Two thin leads, 3.5 and 2.5 mm in diameter, run along the top of a robot's forearm and then loop freely to its moving wrist. We need something that holds them where the loop begins, so that it doesn't tug at the wiring inside.

It stands on a sheet cover, 90 mm wide and 1.2 mm thick. Measured along the cover from the elbow's axis, the leads should pass at 96 mm, on the middle line and 12.5 mm above the surface. From 104 mm on there is a slot through which a motor swings, so stay clear of that. The cover can be given threaded inserts.

The leads flex with every move and mustn't chafe. Students will catch the loop with a hand now and then: allow a pull of 50 N along the arm. 150 robots a year, one each.

A single bend is enough: a foot on the cover and an upright that the leads pass through. I cut it from 1.2 mm 5052-H32 sheet, which bends to a 1.2 mm inside radius without cracking, and tumble it to take off the burrs.

The upright's front face is at 96 mm, 8 mm short of the slot. It is 40 mm wide and 22 mm high, with 8 mm radii at its top corners, as hands come near it. A 10 mm hole, 12.5 mm up, takes a rubber grommet with a 7 mm bore. The two leads need 6 mm side by side and never touch the metal edge.

The grommet alone only guides the leads: they would slide in its 7 mm bore, and none of the 50 N would be kept from the wiring inside. So an M6 nylon washer, 18 mm across, goes on the leads behind the grommet, on the elbow's side, and two 2.5 mm nylon cable ties are pulled tight round both leads against it. The tied row is 8 mm wide, too big for the washer's 6.4 mm bore, and the washer is too big for the 10 mm hole. With 40 N in each tie, about half its strength, and a friction of 0.3, the ties grip the leads with 2 x 2π x 40 x 0.3 = 151 N. That is three times the pull, which leaves room for the nylon to slacken.

The foot is 16 mm long and points back toward the elbow, away from the motor. Two 3.4 mm holes, 28 mm apart, take M3 screws.

A pull of 50 N bends the upright at its foot: 50 x 11.3 / (40 x 1.2² / 6) = 59 MPa, well below yield.

The part in CadQuery (millimetres):

```python
"""Cable bracket."""

import cadquery as cq

CLEAR = {2: 2.4, 3: 3.4, 4: 4.5, 5: 5.5}  # clearance holes
SKIN_T = 1.2
BRACKET_AT, BRACKET_W, BRACKET_H, BRACKET_FOOT, BRACKET_SCREWS, BRACKET_EYE = 96, 40, 22, 16, 28, (10, 12.5)

BRACKET_SCREW_X = BRACKET_AT - BRACKET_FOOT + 6

bracket = (
    cq.Workplane("XZ")
    .moveTo(BRACKET_AT - BRACKET_FOOT, 0)
    .lineTo(BRACKET_AT - 2 * SKIN_T, 0)
    .tangentArcPoint((BRACKET_AT, 2 * SKIN_T), relative=False)
    .lineTo(BRACKET_AT, BRACKET_H)
    .lineTo(BRACKET_AT - SKIN_T, BRACKET_H)
    .lineTo(BRACKET_AT - SKIN_T, 2 * SKIN_T)
    .tangentArcPoint((BRACKET_AT - 2 * SKIN_T, SKIN_T), relative=False)
    .lineTo(BRACKET_AT - BRACKET_FOOT, SKIN_T)
    .close()
    .extrude(BRACKET_W / 2, both=True)
    .faces(">Z")
    .edges("|X")
    .fillet(8)
)
bracket = (
    bracket.copyWorkplane(cq.Workplane("XY", origin=(BRACKET_SCREW_X, 0, SKIN_T)))
    .rarray(1, BRACKET_SCREWS, 1, 2)
    .hole(CLEAR[3], SKIN_T)
)
bracket = (
    bracket.copyWorkplane(cq.Workplane("YZ", origin=(BRACKET_AT, 0, 0)))
    .pushPoints([(0, BRACKET_EYE[1])])
    .hole(BRACKET_EYE[0], SKIN_T)  # for the grommet; the leads are tied behind it, against a nylon washer
)

result = bracket
```
